Each arm of a spraying quadcopter is a carbon tube whose inner end is held between two frame plates. Two of these pieces, one above the tube and one below, hold it. Datum: the tube's axis, at the middle of the joint.

Requirements:
- Tube 40 mm outside, 37 mm bore.
- Plate faces 23 mm above and below the axis. M4 bolts pass through both plates, 42 mm apart along the tube and 50 mm across it.
- Two 4 mm pins enter each plate on the tube's line, at the same 42 mm spacing. The upper inner one also enters the tube.
- The rotor pulls up with 150 N, 673 mm out. Mean pressure on the tube: 5 MPa at most.
- The pair must grip the tube by itself, before the upper plate goes on.
- Frame posts leave 55 mm to either side. The upper plate's opening begins 33 mm inward.
- Outdoor use, with spray mist.
- 2,400 a year, all alike.

The rotor's moment is 150 N x 0.673 m = 101 N m. Two separate saddles turn it into a clean couple. Each is 16 mm long and their centres are 44 mm apart, so each presses with 2.3 kN on 16 x 40 mm, or 3.6 MPa.

The section is constant along the tube, and 2,400 a year justify an extrusion die. Each piece is sawn 60 mm long from 6061-T6, then notched and drilled. The 28 mm notch makes the two saddles, takes out weight and gives the grip screws a seat 10 mm above the axis.

Those screws are M4. One side of the piece has a clearance hole and the other a thread, so two like pieces screw to each other. A gap of 1 mm between them lets the screws draw on the tube.

The crown over the tube is 3 mm thick and backed by the plate. Its pin holes are 3.98 mm, for a press fit.

CAD program (CadQuery, mm):

```python
"""Root clamp."""

import cadquery as cq

CLEAR = {3: 3.4, 4: 4.5}
DOWEL_FIT = 0.02  # interference of dowels
PLATE_GAP = 46
CLAMP_R = (90.5, 132.5)
CLAMP_W, CLAMP_L, CLAMP_BOLT_Y, CLAMP_WAIST, CLAMP_WINDOW = 60, 60, 25, 10, 28
DOWEL_D = 4
PINCH = 1  # gap that a clamp's screws draw on
TUBE_D = 40

rows = CLAMP_R[1] - CLAMP_R[0]
tube = cq.Workplane("YZ").circle(TUBE_D / 2).extrude(CLAMP_L, both=True)
window = (
    cq.Workplane("XY", origin=(0, 0, CLAMP_WAIST))
    .box(CLAMP_WINDOW, CLAMP_W, PLATE_GAP - CLAMP_WAIST, centered=(True, True, False))
)
clamp = (
    cq.Workplane("XY", origin=(0, 0, PINCH / 2))
    .box(CLAMP_L, CLAMP_W, (PLATE_GAP - PINCH) / 2, centered=(True, True, False))
    .cut(tube)
    .edges("|X")
    .fillet(0.5)
    .cut(window)
)
clamp = (
    clamp.copyWorkplane(cq.Workplane("XY", origin=(0, 0, PLATE_GAP / 2)))
    .rarray(rows, 2 * CLAMP_BOLT_Y, 2, 2)
    .hole(CLEAR[4])
    .rarray(rows, 1, 2, 1)
    .hole(DOWEL_D - DOWEL_FIT)
)
for y, d in ((CLAMP_BOLT_Y, CLEAR[4]), (-CLAMP_BOLT_Y, 4)):
    clamp = clamp.pushPoints([(0, y)]).hole(d)

result = clamp
```
